Design the body of a microwave oven's door, which joins the outer glass to the steel sealing frame and houses the latch. Datum: the frame's centre, sideways and up; the glass's front face for depth.

- Room: x −211 to +225, z −145 to +143.
- Glass: 3 mm thick, x −206 to +219, 276 high. It needs a 0.5 mm elastic bed and a covered latch-side edge.
- Visible window: 273 x 141, centred at z −7.5.
- Frame: front face at depth 14, fixed at x 0 and ±160, z ±125, and at x ±192, z 0.
- The oven's front plate is at depth 34. The shut door must stop there, also in a slam.
- Hinge pins: x −197, depths 10 and 22, with 8 mm collars, above and below.
- Latch slider: 4 mm thick, at x 209. Two heels, 16 high, from z −74 and +66, travel 0.5 down and 11 up. A steel keeper at depth 25.3, screwed on at x 215.5, z −86, −38, +54 and +102, holds it. Its spring, 7 mm wide and at depth 9.7, presses up on the door's body at z +63.5.
- Cover: closes the door's back from depth 30, x −203.2 to +220.2, z ±135.7.

Black, near a grill; 100,000 a year.

One moulding in PC-ABS can do all of this, if everything is drawn along the door's depth. It is a tray, 429 x 277 mm, with 2.5 mm side walls and half a degree of draft.

The face is set back 0.5 mm behind the glass for foam tape, since plastic grows more than glass when the grill is on. A narrow rim at the latch side comes forward and covers the glass's edge.

Four small seats on the rear edge reach to depth 34. They touch the front plate first, so they fix the sealing gap and take the slam.

Eight bosses, 8.5 mm high, carry the frame, and four taller ones carry the keeper. Two pockets, 27.5 mm high and 8 deep, guide the slider's heels: 16 + 11 + 0.5 mm, so their ends are the latch's stops. The upper pocket's lower end also seats the spring. As drawn, the spring rubs on the keeper's boss at z +54: their axes are 6.5 mm apart sideways, but their radii there, 3.5 and 3.04 mm, add up to 6.54. That boss must get a flat along its whole height, 2.5 mm from its axis, which leaves the spring 0.5 mm of room. Notches in the upper and lower walls let the hinge collars in. The core forms window and notches, and an edge gate feeds the hidden lower wall.

CAD program (FreeCAD, mm):

```python
"""Door panel.

The origin is the middle of the lower edge of the oven's front, so the frame's centre is at x -43, z 234.
y is the depth behind the glass's front face.
"""

import math

import FreeCAD as App
import Part
from FreeCAD import Vector

WIDTH = 594
HEIGHT = 459
DOOR_LEFT, DOOR_RIGHT, DOOR_H, DOOR_RIM, DOOR_Z = -249, 180, 277, 4, 234
WINDOW_W, WINDOW_H, WINDOW_X, WINDOW_Z = 273, 141, -43, 226.5
GLASS_T = 3
SHEET = 0.8
WALL = 2.5
DRAFT = 0.5
PLAY = 0.3
SMALL, MEDIUM = 2.9, 3.5  # tapping screws
PILOT = {SMALL: 2.2, MEDIUM: 2.7}  # pilot holes; the bosses' bores are 0.16 wider at the mouth
LEAN = math.tan(math.radians(DRAFT))
FRONT = 34
FRAME_W = 400
FRAME_H = 266
CHOKE_W = 14
CHOKE_Y = 14
FRAME_SCREWS = (-160, 0, 160)
SEAT_X = (-200, 166)
COVER_Y = 30
TAPE_T = 0.5  # foam tape behind the door's glass
HINGE_X = -240
COLLAR_D = 8
HOOK_X = 166
HOOK_Z = (160, 300)
HOOK_T = 4
LIFT = 11
HEEL_H = 16
DROP = 0.5
POCKET_DEPTH = 8
KEEPER_Y = 25.3
KEEPER_X = 172.5


def pair(middle, apart):
    return middle - apart / 2, middle + apart / 2


SCREWS = {
    "frame": [(WINDOW_X + x, z) for x in FRAME_SCREWS for z in pair(DOOR_Z, FRAME_H - CHOKE_W - 2 * SHEET)]
             + [(x, DOOR_Z) for x in pair(WINDOW_X, FRAME_W - CHOKE_W - 2 * SHEET)],
    "keeper": [(KEEPER_X, z + step) for z in HOOK_Z for step in (-12, 36)]}


def rectangle(x, z, width, height, y):
    """A rectangular wire at that depth, centred on x and z."""
    left, right = pair(x, width)
    low, top = pair(z, height)
    return Part.makePolygon([
        Vector(left, y, low), Vector(right, y, low),
        Vector(right, y, top), Vector(left, y, top), Vector(left, y, low)])


def block(x, z, width, height, start, end, taper):
    """A drafted block from one depth to another, width by height at its start."""
    shrink = 2 * abs(end - start) * math.tan(math.radians(taper))
    return Part.makeLoft([
        rectangle(x, z, width, height, start),
        rectangle(x, z, width - shrink, height - shrink, end)], True, True)


def shell(left, right, low, top, front, back):
    """A moulded tray with drafted walls, open to the rear."""
    x, z = (left + right) / 2, (low + top) / 2
    tray = block(x, z, right - left, top - low, back, front, DRAFT)
    cavity = block(x, z, right - left - 2 * WALL, top - low - 2 * WALL, back, front + WALL, DRAFT)
    floor = min(cavity.Faces, key=lambda face: face.CenterOfMass.y)
    return tray.cut(cavity.makeFillet(WALL / 3, floor.Edges))


def boss(x, z, mouth, outer, screw, height):
    """A screw boss whose mouth lies at that depth and whose root is height in front of it."""
    bore = PILOT[screw] / 2 + 0.08
    root = Vector(x, mouth - height, z)
    rearward = Vector(0, 1, 0)
    body = Part.makeCone(outer / 2 + height * LEAN, outer / 2, height, root, rearward)
    return body.cut(Part.makeCone(bore - height * LEAN, bore, height, root, rearward))


low, top = pair(DOOR_Z, DOOR_H)
inside = GLASS_T + WALL

panel = shell(DOOR_LEFT, DOOR_RIGHT, low, top, GLASS_T, COVER_Y + 1)
panel = panel.fuse(
    block(DOOR_RIGHT - DOOR_RIM / 2 - 0.1, DOOR_Z, DOOR_RIM - 0.4, DOOR_H - 0.6, GLASS_T, 0, 1)
)
panel = panel.cut(Part.makeBox(
    WINDOW_W, WALL, WINDOW_H, Vector(WINDOW_X - WINDOW_W / 2, GLASS_T, WINDOW_Z - WINDOW_H / 2)))

# room for the glass's tape
panel = panel.cut(Part.makeBox(
    WIDTH, TAPE_T, HEIGHT, Vector(DOOR_RIGHT - DOOR_RIM - WIDTH, GLASS_T, DOOR_Z - HEIGHT / 2)))

# pin notches
for z in (low, top):
    panel = panel.cut(block(HINGE_X, z, COLLAR_D + 1, 4 * WALL, inside, inside + FRONT, -3))

# seats, which bear on the front plate, set the sealing gap and take a slam
for x in SEAT_X:
    for z in pair(DOOR_Z, DOOR_H - WALL):
        panel = panel.fuse(block(x, z, 16, WALL - 0.4, COVER_Y + 1, FRONT, 3))

for x, z in SCREWS["frame"]:
    panel = panel.fuse(boss(x, z, CHOKE_Y, 7, MEDIUM, CHOKE_Y - inside))
# room for the screws' tips
for x, z in SCREWS["frame"]:
    panel = panel.cut(Part.makeCylinder(PILOT[MEDIUM] / 2, 2, Vector(x, inside - 1, z), Vector(0, 1, 0)))
for x, z in SCREWS["keeper"]:
    panel = panel.fuse(boss(x, z, KEEPER_Y, 5.8, SMALL, KEEPER_Y - inside))

# pockets that guide and stop the slider
for z in HOOK_Z:
    middle = z + (HEEL_H + LIFT - DROP) / 2
    width, height = HOOK_T + PLAY, HEEL_H + LIFT + DROP
    panel = panel.fuse(block(HOOK_X, middle, width + 4, height + 4, inside, inside + POCKET_DEPTH, DRAFT))
    panel = panel.cut(block(HOOK_X, middle, width, height, inside, inside + POCKET_DEPTH, -DRAFT))

result = panel.removeSplitter()
Part.show(result)
```
